- Keeps a wheel with its ball bearings on a fixed axle.
- Datum: the axle's end face, 13.9 mm across inside its bevel; the axle is 14.9 mm across.
- Bearing: its outer face lies 0.3 mm behind the datum. The inner ring, 15 to 19.3 mm across, stands still; the outer ring, 19.5 to 28 mm, turns with the wheel at up to 64 rpm and must run free.
- Wheel hub: its bore opens to 29 mm at the mouth, and also turns.
- Screw: 3/8-16 (9.5 mm), with a flat-bottomed head 22.2 mm across.
- Load: 40 N outward, when someone lifts the product by a wheel.
- Sand should not fall straight into the bearing.
- Chlorinated water, no grease; owners remove it for service.
- 120,000 a year.

The washer has to hold one ring and clear the other, which a flat disc cannot do safely with only 0.3 mm in hand. I give it a raised land, 18.5 mm across and 0.5 mm high. The land seats on the axle's end and overhangs the inner ring, which can move 0.3 mm before it touches. Under 40 N the ring presses on about 92 mm² of land, or 0.4 MPa.

Beyond the land the flange runs out to 27 mm. It covers the bearing like a lid, 0.8 mm above the turning ring and about 1 mm inside the hub's mouth.

The part is 2.5 mm thick with a rounded outer edge, and its 10 mm bore clears the screw. At 120,000 a year the stepped shape is cheapest injection moulded. Acetal rubs quietly if the wheel leans on it, and cannot rust.

The model, in CadQuery:

```python
"""Wheel washer."""

import cadquery as cq

COLLAR_D = 18.5
WHEEL_THREAD = 9.525
WASHER_D, WASHER_T = 27, 2.5

# its land seats on the axle's end, and stops the bearing's inner ring once that has moved 0.3 mm
bore = WHEEL_THREAD / 2 + 0.25
washer = (
    cq.Workplane("XY")
    .circle(COLLAR_D / 2)
    .extrude(0.5)
    .faces(">Z")
    .workplane()
    .circle(WASHER_D / 2)
    .extrude(WASHER_T - 0.5)
    .faces(">Z")
    .edges()
    .fillet(1)
    .faces(">Z")
    .workplane()
    .hole(2 * bore)
)

result = washer
```
